A bevel gear with a cone angle of 45°, on a hollow sleeve, needs its backlash set at assembly, by moving the sleeve along its axis up to 0.1 mm either way from a nominal gap of 0.5 mm. The gap lies between the inner ring of a thin ball bearing and a shoulder of the sleeve. The sleeve measures 90.01 mm under the bearing and 95 mm at the shoulder. The bearing's inner ring reaches 95.7 mm, and its outer ring must turn freely. The gear's thrust on the gap is about 400 N, and grease surrounds it. Each robot gets one, so 400 a year.

Grinding each sleeve's shoulder to suit would be slow, so a flat ring of chosen thickness fills the gap. This one is the nominal 0.5 mm. The same outline cut from thinner or thicker strip gives the other settings. With a cone angle of 45°, 0.1 mm changes the backlash by about 0.05 mm.

The bore is 90.3 mm, so the ring slips over the seat by hand. The outside is 95 mm, flush with the shoulder and within the bearing's inner ring, so it can't touch the outer one. That leaves a face 2.35 mm wide, which 400 N loads with only 0.6 MPa.

Thickness is what matters, and precision strip of 304 stainless steel brings it from the mill. A laser cuts the outline and leaves both faces as rolled. Burrs must come off, since they would add to the thickness.

The model, in CadQuery:

```python
"""Bend shim."""

import cadquery as cq

SHIM = 0.5
BEND_BEARING = (45, 53, 8)

bore = BEND_BEARING[0]

result = (
    cq.Workplane("XY")
    .circle(bore + 2.5)
    .circle(bore + 0.15)
    .extrude(SHIM)
)
```
